The electronics of a target vehicle's tilt drive are reached through an opening in an armoured wall, 164 mm long and 160 high with corners of 12, and this part shuts it. It must stop stray 5.56 and 7.62 ball from 100 m and keep rain out over a 2 mm rubber gasket that is squeezed to 1.6 on washers of 12 mm diameter; technicians take it off for service. M6 nuts welded behind the wall take its screws. A swinging arm passes 30 mm outside the wall's face, and screw heads at the wall's foot reach up to 103 mm below the opening's middle. We need 40 a year.

An opening this large leaves the electronics bare, so its cover must be as good as a wall. It is a flat piece of 8 mm wear steel, 450 HB, cut by laser. On its gasket it stands 9.6 mm proud, well inside the swinging arm's path at 30.

It laps the opening by 18 mm all round, which makes it 200 x 196 mm. The lap comes from the washers: a 12 mm washer in the middle of an 18 mm strip keeps 3 mm of rubber on each side. The lower edge ends 98 mm below the middle, 5 above the screw heads.

Eight countersunk M6 holes run round the middle of the lap, two on each side and 100 mm apart. None sits in a corner, and the gasket is pressed evenly along all four sides. The holes are plain, since the screws pass through cover and wall into the nuts behind; hard plate is not tapped.

The model, in build123d:

```python
"""Left side cover, drawn with its outer face on top and Y upward; the opening's middle is at X 90, Y 458.
Behind it a hand and a straight driver reach every plug and screw of the electronics."""

from build123d import *

WALL_T = 8
CLEAR = {2.5: 2.9, 3: 3.4, 4: 4.5, 5: 5.5, 6: 6.6, 8: 9, 10: 11}
SINK = {2.5: 5.6, 4: 8.96, 6: 13.44, 8: 17.92}  # ISO 10642 heads
HATCH_AT, HATCH, HATCH_R, HATCH_LAP, HATCH_PITCH = (-90, 458), (164, 160), 12, 18, 100


def corners(dx, dy, x=0, y=0):
    return [(x + i * dx / 2, y + j * dy / 2) for i in (-1, 1) for j in (-1, 1)]


def sunk_holes(points, size, z):
    with Locations(*[(x, y, z) for x, y in points]):
        CounterSinkHole(CLEAR[size] / 2, SINK[size] / 2, counter_sink_angle=90)


HATCH_SCREWS = corners(HATCH[0] + HATCH_LAP, HATCH_PITCH, *HATCH_AT) + corners(HATCH_PITCH, HATCH[1] + HATCH_LAP, *HATCH_AT)


def hatch(lap=0, mode=Mode.ADD):
    """The left side's opening, or what laps over it, as seen from outside."""
    with Locations((-HATCH_AT[0], HATCH_AT[1])):
        RectangleRounded(HATCH[0] + 2 * lap, HATCH[1] + 2 * lap, HATCH_R, mode=mode)


with BuildPart() as cover:
    with BuildSketch():
        hatch(HATCH_LAP)
    extrude(amount=WALL_T)
    sunk_holes([(-y, z) for y, z in HATCH_SCREWS], 6, WALL_T)

result = cover.part
```
